The crew drops a 1.82 kg battery onto a drone's top plate, often with gloves on. Your part guides it in and keeps it in place. Origin: centre of the plate's upper face.

The battery is 91 × 134 mm, long side fore and aft, with 12.5 mm corner radii. At the back a nose 46 mm wide stands out from it to y = 85, starting 11 mm above the plate. It rests on two 16 × 110 × 1 mm rubber pads at x = ±35.5; its underside belongs 5 mm above the plate. Two 12 mm straps pass round it at y = ±31.

The plate offers M3 nuts at (±52, ±14). Screw heads 5.7 mm wide and 1.7 mm high stand on it at (±21.9, ±40.3), (±40.3, ±21.9) and (±41.7, ±60.1). Cooling air rises to the battery through openings up to 70 mm wide along the centre line. Other bolts limit the width to x = ±57.

A hard landing presses the battery down with about 70 N. Volume: 50 a year.

Guiding, air and screw heads make an odd shape for small numbers, so this is printed in PA12 without a mould.

The cradle is two rails with a 52 mm gap between them for the cooling air. The battery's nose passes through the same gap between the rear corners, with 3 mm to spare on each side. Two narrow cross bars at y = ±14 join them and end in the four screw ears. The rails are 4 mm thick; with the 1 mm pads the battery sits at its 5 mm. The 70 N goes down through them into the plate.

Only the corners are walled, to 16 mm, with 0.3 mm of play round the battery. Their top 3.5 mm flares out by 2 mm, so a gloved hand finds the place. The sides between stay open, which saves material.

Grooves 2 mm deep and 13 mm wide lead the straps under the rails. Pockets of 7 mm diameter and 2.5 mm depth clear the screw heads under the rails, so the cradle lies flat.

The model, in CadQuery:

```python
"""Battery cradle. Two rails with flared corners; the cooling air passes between them."""

import math

import cadquery as cq


def both(x, y):
    """A place and its mirror image across the centre plane."""
    return [(-x, y), (x, y)]


def four(x, y):
    """A place in all four quadrants."""
    return both(x, -y) + both(x, y)


def turn(places, angles):
    """The places, turned about the origin by each angle."""
    return [
        (x * math.cos(a) - y * math.sin(a), x * math.sin(a) + y * math.cos(a))
        for a in map(math.radians, angles)
        for x, y in places
    ]


CENTRE = [(0, 0)]
CLEAR = {2: 2.4, 2.5: 2.9, 3: 3.4}  # ISO 273 medium
WALL = 2  # of printed shells
SLIP = 0.3  # play of printed fits
ARM_ANGLES = (225, 135, 45, 315)  # front right, rear right, rear left, front left
CLAMP_BOLT_Y = 13
CLAMP_RADII = (44, 72)
ARM_BOLTS = turn([(r, s * CLAMP_BOLT_Y) for r in CLAMP_RADII for s in (-1, 1)], ARM_ANGLES)
BATTERY = (91, 134, 76)  # 24 cells of 21700 upright, 4 by 6, with their holders, board and case
BATTERY_R = 12.5
CRADLE_FLOOR = 4
CRADLE_H = 16
CRADLE_FLARE = (2, 3.5)  # guides the battery in: width and height
CRADLE_GAP = 52  # between its rails
CRADLE_SIDE = 80  # between its corners
CRADLE_SCREWS = four(52, 14)
CRADLE_EAR = 9
BOLT_RELIEF = (7, 2.5)
STRAP_YS = (-31, 31)
STRAP_W = 12
STRAP_WAY = 2


def post(d, z0, z1, at=CENTRE):
    """Upright cylinders from z0 to z1."""
    return cq.Workplane("XY", origin=(0, 0, z0)).pushPoints(at).circle(d / 2).extrude(z1 - z0)


def block(w, l, z0, z1, at=CENTRE, r=0):
    """Upright blocks, w along x and l along y, with corners of radius r."""
    blocks = (
        cq.Workplane("XY", origin=(0, 0, z0))
        .pushPoints(at)
        .box(w, l, z1 - z0, centered=(True, True, False))
    )
    return blocks.edges("|Z").fillet(r) if r else blocks


w, l, (flare, rise) = BATTERY[0] + 2 * SLIP, BATTERY[1] + 2 * SLIP, CRADLE_FLARE


def flared(floor, wall):
    """The battery's outline grown by wall, upright from floor and flared at the top."""
    sections = [
        cq.Sketch()
        .rect(w + 2 * grow, l + 2 * grow)
        .vertices()
        .fillet(BATTERY_R + SLIP + grow)
        .moved(cq.Location(cq.Vector(0, 0, z)))
        for z, grow in ((floor, wall), (CRADLE_H - rise, wall), (CRADLE_H, wall + flare))
    ]
    return cq.Workplane("XY").placeSketch(*sections).loft(ruled=True)


cradle = (
    flared(0, WALL)
    .cut(flared(CRADLE_FLOOR, 0))
    .cut(block(2 * w, CRADLE_SIDE, CRADLE_FLOOR, CRADLE_H))
    .cut(block(CRADLE_GAP, 2 * l, 0, CRADLE_H))
    .union(
        block(
            2 * CRADLE_SCREWS[1][0] + CRADLE_EAR,
            CRADLE_EAR,
            0,
            CRADLE_FLOOR,
            [(0, y) for _, y in CRADLE_SCREWS[::2]],
            r=3,
        )
    )
    .cut(post(BOLT_RELIEF[0], 0, BOLT_RELIEF[1], [p for p in ARM_BOLTS if CRADLE_GAP / 2 < abs(p[0]) < w / 2]))
)
for y in STRAP_YS:
    cradle = cradle.cut(block(2 * w, STRAP_W + 1, 0, STRAP_WAY, [(0, y)])).cut(
        block(2 * WALL + 2 * SLIP, STRAP_W + 1, 0, CRADLE_H, both(w / 2 + WALL, y))
    )
cradle = cradle.cut(post(CLEAR[3], 0, CRADLE_FLOOR, CRADLE_SCREWS))

result = cradle
```
